This arm presses a cleaning strip against the drum of a pet hair roller; its underside may slide on the cloth.

Datum: the drum's axis and mid-length; angles from straight down.
- Hinge axis: 24 mm radius, 110 degrees. Open cradles, 4.3 mm bore and 1.4 wide, at ±70.8 mm. Snap prongs span ±78.8 to ±81.4; their barbs lie 1.85 mm below the hinge axis and end 0.5 mm drum-side of it.
- A spring of 4.1 mm bore slides over one hinge end and sits inboard of the prong.
- Strip: 162 mm long, 1.5 thick, 54 to 82 degrees, face at 20 mm radius.
- Drum: hard at 19.5 mm radius; never touched. Its soft blades reach 27 mm radius and swing up to 40 degrees either way. The arm may swing 2.5 degrees inward.
- Cheeks at ±85.4 mm; from ±82.7 they carry ribs whose outer faces are 22.15 mm out, 10.8 mm down.
- With the head tipped 15 degrees, nothing of the arm reaches below 20 mm.
- 50 N on the underside; 600,000 a year.

The arm is a curved ABS plate, 2.3 mm thick with its inner face at 20.8 mm radius. The strip lies in a bed 0.7 mm deep, which holds its long cut edges; the bed is open at both ends, where only glue holds the strip. The sole slopes up by 20 degrees, so it stays above the 20 mm line with the head tipped 15 degrees.

A 50 N push must not press the arm onto the hard drum. An ear at each end stands 0.83 mm off the cheek's rib; 19 mm from the hinge, that is 2.5 degrees. When the ears land, the lip is still 0.35 mm clear of the drum at its ends; how far a push bends the middle inward is to be tested.

A 4 mm bar turns in the cradles and ends in 3.4 mm pins. A round pin could cam a prong aside, so each has a square tooth that lies flat against the barb with 1.1 mm of catch. Pin and tooth measure 4.0 mm across, and still pass through the spring. Notches in the plate clear spring and prongs. The mould parts through pins and ears.

The part in OpenSCAD (millimetres):

```openscad
/*
Arm. Holds a cleaning strip against the drum; its sole slides on the cloth.

Drawn upside down, with +z toward the cloth, and turned by ARM_TILT about the drum's axis
so that the sole lies along y: the arm's angles here are 20 degrees less than in the brief.
*/

$fn = 96;

EPS = 0.01;
ARC_STEPS = 48;

RIB = 1.4;
PLAY = 0.3;
FIT = 0.15;
RIB_DRAFT = 0.5;
EDGE_R = 1;
// beyond the head
HIGH = 20;
DEEP = -45;
FAR = 150;
LONG_RIB_X = 79.5;
BED_R = 18;
PAD_T = 2;
ARM_HALF = 84.8;
ARM_IN = 20.8;
ARM_OUT = 23.1;
ARM_TILT = 20;
LIP_ANGLE = 25;
FACET = [10, 20.5];
SOLE_END = [18.5, 20.5];
SOLE_T = 1.8;
SOLE_R = 80;
SOLE_CORNER = 2.5;
PIVOT_R = 24;
BAR_R = 2;
PIN_R = 1.7;
PIN_END = 82;
PLATE_HALF = 81.5;
NOTCH_X = [-72.3, 77.8];
NOTCH_Z = 8.3;
PIN_TOOTH = 1.6;
REST_RIB_T = 1.6;
REST_RIB_Z = 10.8;
EAR_T = 1.5;
EAR_Z = 8.5;
ARM_SINK = 2.5;
STRIP_T = 1.5;
STRIP_ARC = [34, 62];
SIDES = [-1, 1];

function lean(height, angle) = height * tan(angle);

// [y, z] at an angle from +z toward +y.
function polar(radius, angle) = [radius * sin(angle), radius * cos(angle)];

// Points from angle a0 to a1, both measured as in polar().
function arc(radius, a0, a1, centre = [0, 0]) =
    [for (i = [0:ARC_STEPS]) centre + polar(radius, a0 + (a1 - a0) * i / ARC_STEPS)];

PIVOT_Y = polar(PIVOT_R, 90 + ARM_TILT)[0];
PIVOT_Z = polar(PIVOT_R, 90 + ARM_TILT)[1];
PAD_R = BED_R + PAD_T;
// the corner under the barb
PRONG_X = LONG_RIB_X - RIB / 2;
PRONG_Y = PIVOT_Y - PIN_R - FIT;
PRONG_Z = PIVOT_Z + PIN_R + FIT;
EAR_Y = PRONG_Y + REST_RIB_T - lean(REST_RIB_Z - PRONG_Z, RIB_DRAFT) + lean(REST_RIB_Z - PIVOT_Z, ARM_SINK);

// A rectangle in the side view.
module band(y0, y1, z0, z1) {
    polygon([[y0, z0], [y1, z0], [y1, z1], [y0, z1]]);
}

module disc(radius, y = 0, z = 0) {
    translate([y, z]) circle(r = radius);
}

// A side view drawn out to half its length each way.
module bar(half, x = 0) {
    translate([x, 0, 0])
        rotate([90, 0, 90])
            linear_extrude(height = 2 * half, center = true)
                children();
}

module both_ends() {
    children();
    mirror([1, 0, 0]) children();
}

module tilt() {
    rotate([ARM_TILT, 0, 0]) children();
}

// Cutter that rounds an edge along z, with the material toward -x and -y.
module round_edge(r, length) {
    translate([-r, -r, 0])
        difference() {
            cube([r + EPS, r + EPS, length]);
            translate([0, 0, -EPS]) cylinder(r = r, h = length + 2 * EPS);
        }
}

bend = 90 - acos((ARM_IN + ARM_OUT) / 2 / PIVOT_R);  // from here the plate runs straight to its pin
dy = polar((ARM_OUT - ARM_IN) / 2, bend)[0];
dz = polar((ARM_OUT - ARM_IN) / 2, bend)[1];
under = SOLE_END[1] - SOLE_T;
root = polar(ARM_OUT, acos((under - 0.2) / ARM_OUT));
bed = PAD_R + STRIP_T;
lip = polar(ARM_IN, LIP_ANGLE);
lip_lean = atan2(FACET[0] - lip[0], FACET[1] - lip[1]);

// the sole's shallow arc
sole_half = (SOLE_END[0] - FACET[0]) / 2;
sole_angle = asin(sole_half / SOLE_R);
sole_centre = [FACET[0] + sole_half, FACET[1] - SOLE_R * cos(sole_angle)];

// the fillet at the root, between the sole's underside and the plate's outer face
root_r = EDGE_R / 2;
root_dir = ([SOLE_END[0], under] - root) / norm([SOLE_END[0], under] - root);
root_down = [root_dir[1], -root_dir[0]];
root_start = root + root_r * root_down;
root_along = root_start * root_dir;
root_shift = sqrt(pow(root_along, 2) + pow(ARM_OUT + root_r, 2) - root_start * root_start) - root_along;
root_centre = root_start + root_shift * root_dir;
root_angle = atan2(root_centre[0], root_centre[1]);

module profile() {
    polygon(concat(
        arc(SOLE_R, -sole_angle, sole_angle, sole_centre),
        [[SOLE_END[0], under]],
        arc(root_r, atan2(-root_down[0], -root_down[1]), root_angle - 180, root_centre),
        [for (i = [1:ARC_STEPS]) polar(ARM_OUT, root_angle + (bend - root_angle) * i / ARC_STEPS)],
        [[PIVOT_R + dy, dz], [PIVOT_R - dy, -dz]],
        arc(ARM_IN, bend, LIP_ANGLE)
    ));
}

module ear() {
    polygon([
        [EAR_Y, EAR_Z],
        [EAR_Y + EAR_T, EAR_Z],
        [EAR_Y + EAR_T - PLAY, EAR_Z + 3.5],
        [EAR_Y - 2, EAR_Z + 4.8],
        [EAR_Y, EAR_Z + 2.7]
    ]);
}

module tooth() {
    band(PIVOT_Y - PIN_TOOTH, PIVOT_Y, PIVOT_Z, PIVOT_Z + PIN_TOOTH);
}

module strip() {
    bar(PLATE_HALF + EPS)
        intersection() {
            disc(bed, $fn = 360);
            band(0, FAR, polar(ARM_IN, STRIP_ARC[1])[1] - FIT, polar(bed, STRIP_ARC[0])[1] + FIT);
        }
}

module plate() {
    difference() {
        bar(ARM_HALF) profile();

        both_ends() {
            // corners of the sole
            translate([ARM_HALF, SOLE_END[0], root[1]])
                round_edge(SOLE_CORNER, HIGH);
            // ends of the lip
            translate([ARM_HALF, lip[0], lip[1]])
                rotate([-lip_lean, 0, 0])
                    translate([0, 0, -EDGE_R])
                        mirror([0, 1, 0])
                            round_edge(EDGE_R, 5 * EDGE_R);
        }

        strip();
        for (i = [0, 1])  // room for spring and prongs
            bar(HIGH, NOTCH_X[i] + SIDES[i] * HIGH) band(0, FAR, DEEP, NOTCH_Z);
        both_ends() bar(HIGH, PLATE_HALF + HIGH) band(0, FAR, DEEP, under);
    }
}

module arm() {
    union() {
        plate();
        both_ends() tilt() bar(1.3, PLATE_HALF + 1.7) ear();  // these ears pass a push on the sole to the cheeks
        bar(-NOTCH_X[0]) disc(BAR_R, PIVOT_R);
        bar(PIN_END) disc(PIN_R, PIVOT_R);
        // a square tooth on each pin catches flat under the prong's barb
        both_ends() tilt() bar((PIN_END - PRONG_X) / 2, (PIN_END + PRONG_X) / 2) tooth();
    }
}

arm();
```
